Under the crank of a wiper gearbox, an 8 mm steel pin sticks 3.5 mm out of a flat link and circles at 14 mm radius, about 42 times a minute. The galvanised sheet cover lies 4.7 mm below the link, and something on the pin has to glide over it, so that link and crank wheel can't drop off their pins; it carries a few newtons when the car shakes, in grease, at -40 to 80 °C. It must stay on the pin by itself, and the yearly need is 150,000.

The load is tiny and the speed only 2π x 14 x 42 / 60 = 62 mm/s, so a small acetal cap will do. It slides well on zinc and can't scratch it as a bare pin end would.

It is 4.55 mm high, which leaves 0.15 mm to the cover: enough to turn freely, too little for the link to leave its place. The blind bore is 3.5 mm deep, the pin's full reach, and leaves a 1.05 mm floor as the sliding face. At 7.92 mm it grips the 8 mm pin without a clip or glue.

Outside it is 12 mm, so the wall is 2 mm. The sliding edge is rounded to 1 mm, so that it rides over grease instead of scraping it away. The mould parts at the mouth, and a 1° taper lets the cap out.

The part in CadQuery (millimetres):

```python
"""Sliding cap. Sits on the crank pin and glides on the cover; it keeps link and wheel in place."""

from math import radians, tan
import cadquery as cq

RIM_Z = 13.5
GASKET_GAP = 1.3
MOTOR_Z = 26
WHEEL_W = 8
WHEEL_Z = MOTOR_Z - WHEEL_W / 2
HUB_DROP = 1
LINK_T = 4
LINK_Z = WHEEL_Z - HUB_DROP - 0.1 - LINK_T
CRANK_PIN_D = 8
CAP_DEPTH = 3.5

height = LINK_Z - RIM_Z + GASKET_GAP - 0.15

result = (
    cq.Workplane("XZ")
    .polyline([(0, 0), (6, 0), (6 - height * tan(radians(1)), -height), (0, -height)])
    .close()
    .revolve(360, (0, 0), (0, 1))
    .faces("<Z")
    .edges()
    .fillet(1)
    .faces(">Z")
    .workplane(origin=(0, 0, 0))
    .hole(CRANK_PIN_D - 2 * 0.04, CAP_DEPTH)
)
```
